Job: the core of a running wheel for a shuttle that rolls inside an aluminium ceiling rail over diners.

It turns on two sealed 6001 bearings (12 x 28 x 8 mm) on a fixed 12 mm axle. Measured outward from a shim's face on the axle, the bearings take up 0 to 8 mm and 9.5 to 17.5 mm; a circlip follows. A polyurethane tyre is formed directly on your part. It runs at a diameter of 60 mm and should be at least 5 mm thick to stay quiet.

Normally a wheel carries about 110 N, but if the shuttle rocks onto two wheels it is 215 N. Speed is 1 m/s. Mass counts, since people lift the shuttle overhead. We need 400 a year.

The bearings bring their own hard races, so the hub only has to hold them in line and back the tyre. That allows 6061-T6 aluminium, turned from bar, which keeps the shuttle light.

Each side has a seat 8 mm deep, bored 0.01 mm under the bearing's 28 mm so that the outer ring sits tight. Between the seats a lip 1.5 mm wide steps in to a 24 mm bore. It sets the bearings' spacing and touches only their outer rings. The hub is 17.5 mm wide, flush with both bearings, so it fits between shim and circlip.

The outside is a 48 mm cylinder, knurled and primed for the tyre. That leaves 6 mm of polyurethane under the running diameter, and 10 mm of aluminium round the bearings, ample for 215 N. Small chamfers at the seats lead the bearings in.

The part in build123d (millimetres):

```python
"""Wheel hub."""

from build123d import *

LEAD_IN = 0.5
RING_PRESS = 0.01
B6001 = (12, 28, 8, 17.1)
WHEEL_HUB_D = 48
WHEEL_LIP = 1.5
WHEEL_W = 2 * B6001[2] + WHEEL_LIP


def half_section(*points):
    """A turned outline through (radius, z); a third number chamfers that corner."""
    path = []
    for before, here, after in zip(points[-1:] + points[:-1], points, points[1:] + points[:1]):
        corner = Vector(here[:2])
        path += [corner + (Vector(p[:2]) - corner).normalized() * here[2] for p in (before, after)] if len(here) > 2 else [corner]
    with BuildSketch(Plane.XZ) as sketch:
        with BuildLine():
            Polyline(*path, close=True)
        make_face()
    return sketch.sketch


seat, width = (B6001[1] - RING_PRESS) / 2, B6001[2]
with BuildPart() as hub:
    revolve(half_section((seat, 0, 0.3), (WHEEL_HUB_D / 2, 0, LEAD_IN), (WHEEL_HUB_D / 2, WHEEL_W, LEAD_IN), (seat, WHEEL_W, 0.3), (seat, WHEEL_W - width), (seat - 2, WHEEL_W - width), (seat - 2, width), (seat, width)), Axis.Z)

result = hub.part
```
